- Leads gas to a pressure cell and is the cell's only support. Heights are from the flange's seal face.
- Flange: a 5 mm bore from 4.5 to 6.5 mm, then 5.8 mm up to 27 mm. The tube goes in from above and is fixed at its lower end only.
- Cell: alumina, 19 mm across, about 8 g, underside at 28.5 mm, with a central port 4.5 mm across and 2 mm deep.
- The joint to the cell is gas-tight, made at 800 °C, and must not crack the alumina (7 ppm/K) on cooling.
- The cell's 0.1 cm³ must follow the pressure within 10 ms.
- Vacuum inside, with air, nitrogen, argon or oxygen.
- Yearly need: 5,000.

Cooling from 800 °C is the hard case. Stainless steel, at a mean 18.5 ppm/K over that range, would shrink about 34 µm more than alumina at a radius of 3.75 mm, so the tube is Kovar, which expands much more nearly like the ceramic. What mismatch remains goes into thin metal: the cell sits on a collar 7.5 mm across and only 0.3 mm thick, above a waist 1.6 mm long with a 0.35 mm wall.

A 4.2 mm nose, 1 mm high, centres the cell's port. The body is 5.5 mm across and stays 0.15 mm clear of the flange's bore. It stands on the shoulder above a 4.95 mm end, 2 mm long, which finishes level with the flange's inlet floor for welding.

The 3.5 mm bore passes about 0.2 l/s. With the tube's own volume that gives a time constant near 2 ms. All of it is turned.

The model, in OpenSCAD:

```openscad
// Port tube. Stands on its shoulder, welded flush with the inlet's floor, and is free above. The thin collar and the waist
// under it give way to the alumina that is brazed on. The origin is at SPIGOT_Z.

$fn = 96;

SPIGOT_Z = 27;
SEAT_D = 5;
SEAT_L = 2;
TUBE_Z = 4.5;
FIT = 0.05;
TUBE_D = 5.5;
TUBE_BORE = 3.5;
COLLAR_D = 7.5;
COLLAR_T = 0.3;
NOSE_D = 4.2;
NOSE_H = 1;
RELIEF_L = 1.6;
CELL_Z = 28.5;

module tube() {
    seat_r = (SEAT_D - FIT) / 2;
    shoulder_z = TUBE_Z + SEAT_L;
    collar_z = CELL_Z - COLLAR_T;
    waist_z = collar_z - RELIEF_L;

    translate([0, 0, -SPIGOT_Z])
        rotate_extrude()
            polygon([
                [TUBE_BORE / 2, TUBE_Z],
                [seat_r, TUBE_Z],
                [seat_r, shoulder_z],
                [TUBE_D / 2, shoulder_z],
                [TUBE_D / 2, waist_z],
                [NOSE_D / 2, waist_z],
                [NOSE_D / 2, collar_z],
                [COLLAR_D / 2, collar_z],
                [COLLAR_D / 2, CELL_Z],
                [NOSE_D / 2, CELL_Z],
                [NOSE_D / 2, CELL_Z + NOSE_H],
                [TUBE_BORE / 2, CELL_Z + NOSE_H]
            ]);
}

tube();
```
